- 40,000 a year, for a crop-spraying drone that weighs up to 26 kg.
- The part stands between two horizontal centre plates above a landing leg, and makes both plates share the leg's bending moment.
- Plates: 35 mm apart, face to face.
- Two M4 screws pass down through both plates into the leg's socket. From the point where the leg's axis meets the lower plate, one is 18 mm inboard and the other 9 mm outboard, on one line.
- Worst load: a 3 g landing, 191 N up at the foot, 117 mm outboard of that point.
- It sits inside a ventilated cover, with vibration and some damp.

The landing moment is 191 x 0.117 = 22 N m. Over the 27 mm between the screws this becomes a push and pull of about 830 N. The foot's own 191 N adds to the push: about the inboard screw, 191 x (117 + 18) / 27 = 955 N bears on the outboard column. Thin plates alone would bend under it, so the part is a pair of columns that keep them 35 mm apart.

Each column is 9 mm across at the plates and 9.9 mm at mid-height. Its hole opens to 5.5 mm at the ends, which leaves about 40 mm² of seat, so 955 N presses with 24 MPa before the screw's preload. A web, 3.2 mm thick in the middle, joins the columns, keeps them upright and makes one piece to handle instead of two spacers.

It is die-cast in A380 and parted at half height. Outside faces narrow toward both plates and the holes widen toward them, so both die halves draw freely and the piece has no wrong way up.

The model, in CadQuery:

```python
"""Leg post. Stands between the plates over a leg, so that both take its moment.
The origin is midway between the plates, straight above the point where the leg's axis meets the lower one; y points outboard."""

import math
import cadquery as cq

DRAFT = math.tan(math.radians(1))
DIE_DRAFT = math.tan(math.radians(1.5))
CLEAR_M4 = 4.5
PLATE_GAP = 35
SOCKET_SCREWS = [(0, -18), (0, 9)]

(_, inner), (_, outer) = SOCKET_SCREWS
height = PLATE_GAP / 2

post = (
    cq.Workplane("XY")
    .moveTo(0, (inner + outer) / 2)
    .rect(2 * 1.6, outer - inner)
    .extrude(height, taper=1.5)
    .pushPoints(SOCKET_SCREWS)
    .circle(9 / 2 + height * DIE_DRAFT)
    .extrude(height, taper=1.5)
    .pushPoints(SOCKET_SCREWS)
    .circle(CLEAR_M4 / 2)
    .cutBlind(height, taper=-math.degrees(math.atan(1.6 * DRAFT)))
    .mirror("XY", union=True)
)

result = post
```
